Four of these beams, 480 a year, carry a 13.5 t oil-filled transformer outdoors on plinth rails at 1475 mm centres, and on the lorry, where it takes sideways jolts of 0.5 g along the beams with its centre of mass about 1.1 m up. They lie in pairs along the rails, each with its back 57 mm from the rail's centre line; the tank's floor, 940 mm wide along the beams, rests on them 160 mm above the plinth, and plates between the two backs tie each pair near its ends. The load may be at most 1800 mm wide, and a jolt can throw a beam's quarter of the weight, 33 kN, onto one tip.

The sideways jolt decides the length. At 0.5 g, with the mass 1.1 m up, the resultant lands 0.5 × 1100 = 550 mm from the middle. Beams that ended with the floor, at 470 mm, would let the transformer tip; 1570 mm reaches out to 785 mm and stays inside the 1800 mm limit.

Each tip then stands 315 mm beyond the floor. A UPN 160 channel has a section modulus of 116 cm³, so a tip load gives 33,100 × 315 / 116,000 = 90 MPa. S235 is enough.

Stock channel needs only sawing to length. A plain section 160 mm high and 63 mm wide, 8 mm thick all over with square corners, would be strong enough, at 33,100 × 315 / 97,700 = 107 MPa, but it is no stock size. UPN 160 is: just as high, 65 mm wide, with a 7.5 mm web and flanges that taper by 8% on their inner faces and are 10.5 mm thick at the middle of the width. Its web stands upright under the floor, and its flanges give one flat face to weld to the floor and another to rest on the plinth. The sawn ends have their edges broken by 0.5 mm, for hands and paint.

The model, in CadQuery:

```python
"""Skid channel."""

import cadquery as cq

SKID_L = 1570
SKID_H = 160
SKID_FLANGE = 65  # this and the sizes below are those of UPN 160
SKID_WALL = 7.5
SKID_FLANGE_T = 10.5  # at the middle of the width
SKID_TAPER = 0.08  # of the flanges' inner faces
ROOT_R = 10.5
TOE_R = 5.5
EDGE_BREAK = 0.5  # at 45 degrees round the sawn ends, for hands and paint


w, h, t = SKID_FLANGE, SKID_H, SKID_WALL
toe = SKID_FLANGE_T - SKID_TAPER * w / 2  # a flange's thickness at its edge
root = SKID_FLANGE_T + SKID_TAPER * (w / 2 - t)  # and at the web
part = (
    cq.Workplane("XZ")
    .polyline([(0, 0), (w, 0), (w, toe), (t, root), (t, h - root), (w, h - toe), (w, h), (0, h)])
    .close()
    .extrude(SKID_L / 2, both=True)
)

# the rolled radii, at the flanges' roots and inside their edges
for x, radius in ((t, ROOT_R), (w, TOE_R)):
    inner = cq.selectors.BoxSelector((x - 1, -SKID_L, 1), (x + 1, SKID_L, h - 1))
    part = part.edges("|Y").edges(inner).fillet(radius)

# the edges broken round both end faces
result = part.faces("<Y or >Y").edges().chamfer(EDGE_BREAK)
```
